This part keeps a prosthetic hand's grip closed while the motor is off. It must let the motor turn the gears either way, yet block them either way when the fingers push back.

It works inside a fixed, hardened ring with a 16.00 mm bore, between two flanges 3.8 mm apart. On the motor's side is a claw, 14.4 mm across, with a 74° gap. In the middle of that gap stands a 46° lug from the fingers' side, which leaves 14° free on each side of it. Flanks of claw and lug are radial.

When the claw pushes, drag must stay under 5 N mm. When the lug pushes, the part must hold 50 N mm. It runs greased; count on a friction of 0.06 once run in. Quantity: 1,000 a year.

A coil that is too large for its bore does both jobs. The claw pushes an end so that the coil winds smaller and slips. The lug pushes the other way and spreads it against the ring.

The wire is 0.4 mm spring steel, coiled to 17.7 mm free. Squeezed into 16 mm it drags with E·I × change of curvature = 259 × 0.0123 = 3.2 N mm. It wraps 7.8 turns, or 49 rad, so it holds 3.2 × (e^(0.06 × 49) − 1) = 57 N mm. At a pitch of 0.42 mm it stands 3.7 mm high between the flanges. Its inside, 15.2 mm, leaves 0.4 mm all round to wind down towards the claw.

Both ends turn inward at a radius of 0.9 mm into straight tangs of 1.8 mm, one on each side of the lug. They lie flat on the radial flanks and lean 15° towards the middle, away from the flanges.

The model, in CadQuery:

```python
"""Lock spring. Drawn as fitted. Free it is 17.7 across, so it drags with 3.2 N mm. Greased and run in (0.06) it holds 57 N mm, against the 50 that it must."""

import math
import cadquery as cq


def polar(radius, angle, centre=(0, 0)):
    return (centre[0] + radius * math.cos(math.radians(angle)), centre[1] + radius * math.sin(math.radians(angle)))


LOCK_BORE = 16
SPRING_WIRE = 0.4
SPRING_PITCH = 0.42
SPRING_TURNS = 8
TANG_ANGLE, TANG_R, TANG_L, TANG_TILT = 30, 0.9, 1.8, 15  # both tangs lean toward the middle of the claw
SPRING_R = (LOCK_BORE - SPRING_WIRE) / 2
TANG_BEND = 90 + math.degrees(math.asin(TANG_R / (SPRING_R - TANG_R)))  # so that the tangs lie flat on the radial flanks
SPRING_START = TANG_ANGLE + TANG_BEND - 90
SPRING_WRAP = 360 * SPRING_TURNS - 2 * SPRING_START


def coil(angle):
    """Point and direction of the spring's wire, so many degrees from the first tang."""
    way = cq.Vector(*polar(1, SPRING_START + angle + 90), SPRING_PITCH / (2 * math.pi * SPRING_R)).normalized()
    return cq.Vector(*polar(SPRING_R, SPRING_START + angle), SPRING_PITCH * angle / 360), way


def tang(side):
    """Root, end of the bend and tip of the first tang (side 1) or the last (-1)."""
    root, along = coil(SPRING_WRAP * (side < 0))
    ahead = along * -side
    radial = cq.Vector(*polar(-1, side * SPRING_START), 0)
    inward = radial * polar(1, -TANG_TILT)[0] + ahead.cross(radial) * polar(1, -TANG_TILT)[1]
    way = lambda angle: ahead * polar(1, angle)[0] + inward * polar(1, angle)[1]
    knee = root + (inward + way(TANG_BEND - 90)) * TANG_R
    return root, knee, knee + way(TANG_BEND) * TANG_L


steps, (_, knee, tip), (_, last_knee, _) = 8 * SPRING_TURNS, tang(1), tang(-1)
edges = [cq.Edge.makeLine(tip, knee)]
for point in (*(coil(SPRING_WRAP * k / steps)[0] for k in range(steps + 1)), last_knee):
    edges.append(cq.Edge.makeTangentArc(edges[-1].endPoint(), edges[-1].tangentAt(1), point))
edges.append(cq.Edge.makeLine(last_knee, last_knee + edges[-1].tangentAt(1) * TANG_L))

spring = (
    cq.Workplane(cq.Plane(tip, None, knee - tip))
    .circle(SPRING_WIRE / 2)
    .sweep(cq.Wire.assembleEdges(edges), transition="transformed")
)

result = spring
```
